Design the upright of a laboratory stand. Clamps and rings slide on it and are locked anywhere along it by screws.

- It stands in an iron base with an M10 × 1.5 hole, 13.5 mm deep and open below. The seat round the hole is 13 mm across and 15.5 mm above the bench; the hole's lower end is 2 mm above the bench.
- The fittings accept uprights of 12 to 12.7 mm. They must hold glass up to 500 mm above the bench, and the stand must go under a 700 mm shelf.
- Each locking screw presses with up to 1250 N on a flat tip 4.8 mm across.
- Bending at the foot reaches 7 N·m, with every holder loaded and turned the same way.
- It is wiped with water and 70% ethanol, and its surface is rubbed at every move.
- Yearly need: 20,000.

Screws bite on this rod daily and any coating would be scraped off, so it is bare stainless 304, turned from 12 mm drawn bar. It is solid, so there is no thin wall to dent under 1250 N.

From the shoulder it is 584.5 mm long and ends 600 mm above the bench, with room above the 500 mm setting and below the shelf. The top edge has a 3 mm radius, which leads fittings on and leaves no sharp corner at face height.

The M10 foot is 13.5 mm long, so it ends level with the hole. Next to the shoulder a relief 7.8 mm in diameter and 2.65 mm wide lets the thread run out, and the shoulder, not the thread, stops the rod and squares it. The relief is the weakest section: 7000 N·mm / 46.6 mm³ ≈ 150 MPa, below 304's yield of about 205 MPa.

The model, in FreeCAD:

```python
"""Rod. Up from its shoulder at z = 0, with the threaded foot and its relief below."""

import FreeCAD as App
import Part
from FreeCAD import Vector

base_h = 16
seat_depth = 0.5
height = 600
rod_d = 12
rod_end_r = 3
foot_d, foot_len, relief_d, relief_w = 10, 13.5, 7.8, 2.65
rod_len = height - base_h + seat_depth

rod = Part.makeCylinder(rod_d / 2, rod_len)
top_edges = [e for e in rod.Edges if e.CenterOfMass.z > rod_len - 0.01]
rod = rod.makeFillet(rod_end_r, top_edges)

relief = Part.makeCylinder(relief_d / 2, relief_w, Vector(0, 0, -relief_w))

foot = Part.makeCylinder(foot_d / 2, foot_len - relief_w, Vector(0, 0, -foot_len))
bottom_edges = [e for e in foot.Edges if e.CenterOfMass.z < -foot_len + 0.01]
foot = foot.makeChamfer((foot_d - relief_d) / 2, bottom_edges)

result = rod.fuse([relief, foot]).removeSplitter()
Part.show(result)
```
